Two belt drives in a robot's forearm turn its wrist axes at 1:1, and all their pulleys are to be the same piece: four a robot, 6,000 a year. The belts are HTD 5M, 9 mm wide, 450 and 600 mm long, on centres 175 and 250 mm apart. The shafts are 8 mm, with a 2 mm wide key, 8 mm long, whose top lies 4.8 mm from the axis. Between the screw heads below and the cover above there are 13.6 mm. Each pulley passes 0.6 N m at peak and turns at up to 4,550 rpm, and the endless belt is slipped on after the pulleys are fitted.

The belts fix the tooth count: (450 − 2 × 175)/5 = 20, and the longer one gives the same. At 0.6 N m the belt pulls only 38 N, so aluminium is strong enough, and its low inertia suits a fast shaft. Anodising protects the teeth.

I give the pulley a flange on one side only, Ø35 × 1 mm. Fitted the other way round on the second shaft, the same piece guides the belt's other edge. The toothed part is 11 mm wide for the 9 mm belt, and the whole 12 mm fits the room. With both pulleys level, their flanges stand 12 − 2 × 1 = 10 mm apart and leave the belt 1 mm of side play. Flanges 1.5 mm thick would stand only 9 mm apart and leave it none. Both pulleys are therefore fixed level, and take 12 of the 13.6 mm.

The key takes 0.6/0.004 = 150 N. Its round ends leave 6 mm of straight side, and the set screw's hole cuts 2.2 mm out of that, so it bears on 3.8 × 0.8 = 3 mm² of the hub. That makes 50 MPa, still far below the alloy's yield. An M3 set screw over the key stops the pulley from wandering. It is turned from bar, then the grooves are milled and the keyway is broached.

The model, in CadQuery:

```python
"""Pulley."""

import cadquery as cq

LEAD_IN = 0.5
SHAFT_D = 8
SMALL_KEY = 2
SMALL_KEYWAY_TO = 5
PULLEY_TEETH = 20
PULLEY_R = 15.35
PULLEY_WIDTH = 12
PULLEY_RIM = 1  # two opposed flanges so leave the 9 mm belt 1 mm of side play
GROOVE_W = 3.2
GROOVE_R = 14.8
TOOTH_ROUND = 0.5
PULLEY = [(17.5, 0), (17.5, PULLEY_RIM), (PULLEY_R, PULLEY_RIM), (PULLEY_R, PULLEY_WIDTH)]
PULLEY_SET_D = 3
PULLEY_SET_LEVEL = 14.5
PULLEY_SET_DEPTH = 11.5


teeth = (
    cq.Workplane("XY", origin=(0, 0, PULLEY_RIM))
    .circle(PULLEY_R)
    .extrude(PULLEY_WIDTH - PULLEY_RIM)
)
grooves = (
    cq.Workplane("XY", origin=(0, 0, PULLEY_RIM))
    .polarArray(GROOVE_R, 0, 360, PULLEY_TEETH)
    .circle(GROOVE_W / 2)
    .extrude(PULLEY_WIDTH - PULLEY_RIM)
)
teeth = teeth.cut(grooves).edges("|Z").fillet(TOOTH_ROUND)

pulley = (
    cq.Workplane("XY")
    .circle(PULLEY[0][0])
    .extrude(PULLEY_RIM)
    .union(teeth)
    .faces(">Z")
    .workplane(origin=(0, 0, PULLEY_WIDTH))
    .hole(SHAFT_D)
    .faces("<Z")
    .edges(cq.selectors.RadiusNthSelector(0))
    .chamfer(LEAD_IN)
)

small_keyway = cq.Workplane("XY").box(
    SMALL_KEYWAY_TO, SMALL_KEY, PULLEY_WIDTH, centered=(False, True, False)
)
set_hole = (
    cq.Workplane("YZ", origin=(PULLEY_SET_LEVEL, 0, PULLEY_WIDTH / 2))
    .circle(PULLEY_SET_D / 2)
    .extrude(-PULLEY_SET_DEPTH)
)

result = pulley.cut(small_keyway).cut(set_hole)
```
